This small holder puts an end-of-travel switch at the front edge of a bridge girder. Measure from the girder's top edge and its front face.

The girder has two M8 threads in that face, one above the other, 21.5 and 47.5 mm below the top. The switch is 40 wide, 26 high and 12 thick, with two M4 screws 26 mm apart on its mid-height. It must stand above the girder with its back in the plane of the front face and its underside 2 mm clear of the top. A steel flag on the carriage passes 2 mm from its sensing face; shims set that gap. Parts of the carriage sweep by 58 mm above the girder. No load but vibration. 80 a year.

The switch's back lies in the plane of the girder's face, so a flat plate screwed to that face carries it with no bend. Shims behind the plate then move the switch away from the flag where the gap comes out too small.

I laser cut it from 8 mm S355, 46 × 90 mm. The 8 mm gives the M4 screws two diameters of thread, so no nuts are needed. Their 3.3 mm tapping holes are too small for the laser in this thickness, so they are drilled, then tapped. The switch's screws go in at 74.5 mm from the lower edge, which is 15 mm above the girder. The plate ends about 30 mm above the girder, which keeps it below the passing carriage.

Two 9 mm holes take the M8 screws. The width covers the 40 mm switch with 3 mm to spare each side.

CAD program (CadQuery, mm):

```python
"""Switch plate. y = 0 is its lower edge, 59.5 mm below the girder's top, and y points up; z = 0 is its back on the girder's front face, and z points away from the girder."""

import cadquery as cq

CLEAR = {4: 4.5, 5: 5.5, 6: 6.6, 8: 9, 10: 11, 12: 13.5, 16: 17.5, 20: 22}
PLATE = 20
GROUND = 0.5  # weldments are welded in jigs, stress-relieved and straightened; then this comes off their joint faces
FACED = PLATE - GROUND
BLOCK_H = 48
PAD = 11.5
SEAT = 1.5  # milled seat of the blocks, with their shoulder
GUIDE = PAD + BLOCK_H - SEAT
RUNWAY_Z = 1700
RUNWAY = (250, 250, 10, 15)
RUNWAY_TOP = RUNWAY_Z + RUNWAY[1]
TRUCK_Z = RUNWAY_TOP + GUIDE
GIRDER_H = 350
GIRDER_Z = TRUCK_Z + PLATE + FACED
GIRDER_TOP = GIRDER_Z + GIRDER_H
SWITCH_PLATE = (46, 90, 8)
SWITCH_PLATE_Z = 2338
SWITCH_PLATE_SCREWS = [(0, 12), (0, 38)]
SWITCH, SWITCH_SCREWS = (40, 26, 12), [(-13, 0), (13, 0)]

Y_SWITCH_Z = GIRDER_TOP + SWITCH[1] / 2 + 2

result = (
    cq.Workplane("XY")
    .box(*SWITCH_PLATE, centered=(True, False, False))
    .edges("|Z")
    .fillet(5)
    .faces(">Z")
    .workplane(origin=(0, 0, 0))
    .pushPoints(SWITCH_PLATE_SCREWS)
    .hole(CLEAR[8])
    .pushPoints([(x, y + Y_SWITCH_Z - SWITCH_PLATE_Z) for x, y in SWITCH_SCREWS])
    .hole(4)
)
```
